Where a ceiling fan meets the ceiling, this visible part hides the outlet box, a ragged hole up to 115 mm across, the bracket and the wiring. With the ceiling as datum, the bracket offers four M4 threads 9 mm down, in faces at 64.7 mm radius, ±14° about both ends of one diameter; a control box of 104 × 60 mm with 10 mm corners lies between 2.5 and 26.5 mm down, the bracket's floor ends at 60.4 mm, and a 70 mm trim ring closes the middle from 59 to 64 mm. During fitting it must wait on the fan's housing, round a cover 70 mm across at its base, and one person then lifts it and fixes it overhead; 50,000 a year, in dry rooms, to match bright metalwork.

A bright shell in this number is best drawn and plated: 0.6 mm DC01 steel with nickel-chrome. It is 131 mm across, so its inside just passes over the bracket's faces with 0.2 mm to spare, and it covers the 115 mm hole. Its depth of 60.4 mm brings the bottom level with the bracket's floor. The steps of the wall all open toward the mouth, so the shell leaves the draw tools.

The 72 mm opening slips over the 70 mm cover with 1 mm all round, which lets the canopy rest on the housing during wiring.

Two of the four screw holes are plain. The other two are L-shaped slots open to the rim: the fitter lifts the canopy over two loosened screws, turns it by 8 mm, and it hangs there while the other two are driven.

CAD program (FreeCAD, mm):

```python
"""Canopy, as it hangs: z = 0 is its bottom, 60.4 mm below the ceiling, and z points up.

CEILING_Z and CANOPY_Z are heights above the fan's lowest point.
"""

import FreeCAD as App
import Part
from FreeCAD import Vector
from math import copysign, cos, radians, sin, tan

CEILING_Z = 378
CANOPY_Z = 317.6
CANOPY_R, CANOPY_H = 65.5, CEILING_Z - CANOPY_Z
CANOPY = [(0, 0), (39.5, 0, 4), (44, 14, 25), (60, 32, 16), (61.5, 40.5, 1.3), (CANOPY_R, 41, 2), (CANOPY_R, CANOPY_H)]
TRIM_T = 0.6
CANOPY_HOLE = 72  # it passes ring and cover, so that the canopy lies on the housing while the fan is hung
CLEAR = {3: 3.4, 4: 4.5, 5: 5.5}
EAR_TURN = 14
EAR_DROP = 9
TWIST_SLOT = 8


def polar(r, angle):
    return r * cos(radians(angle)), r * sin(radians(angle))


def radial(angle, r, z):
    """A placement that faces outward, with its y upward."""
    turn = App.Rotation(Vector(*polar(1, angle + 90), 0), Vector(0, 0, 1), Vector(*polar(1, angle), 0), "ZXY")
    return App.Placement(Vector(*polar(r, angle), z), turn)


def rounded(corners):
    """A closed outline; corners with a third value are filleted by it."""
    points = [Vector(*c[:2], 0) for c in corners]
    stops = []
    for i, corner in enumerate(corners):
        point = points[i]
        if len(corner) == 2:
            stops.append((point,))
            continue
        r = corner[2]
        back = (points[i - 1] - point).normalize()
        ahead = (points[(i + 1) % len(points)] - point).normalize()
        half = back.getAngle(ahead) / 2
        middle = (back + ahead).normalize() * (r / sin(half) - r)
        stops.append((point + back * (r / tan(half)), point + middle, point + ahead * (r / tan(half))))
    edges = []
    for stop, following in zip(stops, stops[1:] + stops[:1]):
        if len(stop) == 3:
            edges.append(Part.Arc(*stop).toShape())
        edges.append(Part.makeLine(stop[-1], following[0]))
    return Part.Face(Part.Wire(edges))


def inset(rows, t):
    """The line through rows, moved to its left by t."""
    points = [Vector(*row[:2], 0) for row in rows]
    ways = [(b - a).normalize() for a, b in zip(points, points[1:])]
    normals = [Vector(-way.y, way.x, 0) for way in ways]
    moved = []
    for row, point, m, n in zip(rows, points, [normals[0], *normals], [*normals, normals[-1]]):
        corner = point + (m + n) * (t / (1 + m.dot(n)))
        turn = m.cross(n).z
        moved.append((corner.x, corner.y, *[r - copysign(t, turn) for r in row[2:]]))
    return moved


def shell(rows, t, hole):
    """A round pressing, with its rim trimmed level."""
    rows = [(hole / 2, rows[0][1]), *rows[1:]]
    profile = rounded([*rows, *reversed(inset(rows, t))])
    profile.rotate(Vector(0, 0, 0), Vector(1, 0, 0), 90)
    return profile.revolve(Vector(0, 0, 0), Vector(0, 0, 1), 360)


EAR_ANGLES = [side + turn for side in (0, 180) for turn in (-EAR_TURN, EAR_TURN)]


def twist_slot():
    """Open to the rim, so that the canopy hangs on two loosened screws."""
    w = CLEAR[4] / 2
    return [(-w, -w, w), (TWIST_SLOT + w, -w, w), (TWIST_SLOT + w, EAR_DROP + w, 0.5), (TWIST_SLOT - w, EAR_DROP + w, 0.5), (TWIST_SLOT - w, w, 1), (-w, w, w - 0.1)]


part = shell(CANOPY, TRIM_T, CANOPY_HOLE)
for a in EAR_ANGLES[::2]:
    screw_hole = Part.makeCylinder(CLEAR[4] / 2, 6)
    screw_hole.Placement = radial(a, CANOPY_R - 3, CANOPY_H - EAR_DROP)
    part = part.cut(screw_hole)
for a in EAR_ANGLES[1::2]:
    slot = rounded(twist_slot()).extrude(Vector(0, 0, 6))
    slot.Placement = radial(a, CANOPY_R - 3, CANOPY_H - EAR_DROP)
    part = part.cut(slot)

result = part
Part.show(result)
```
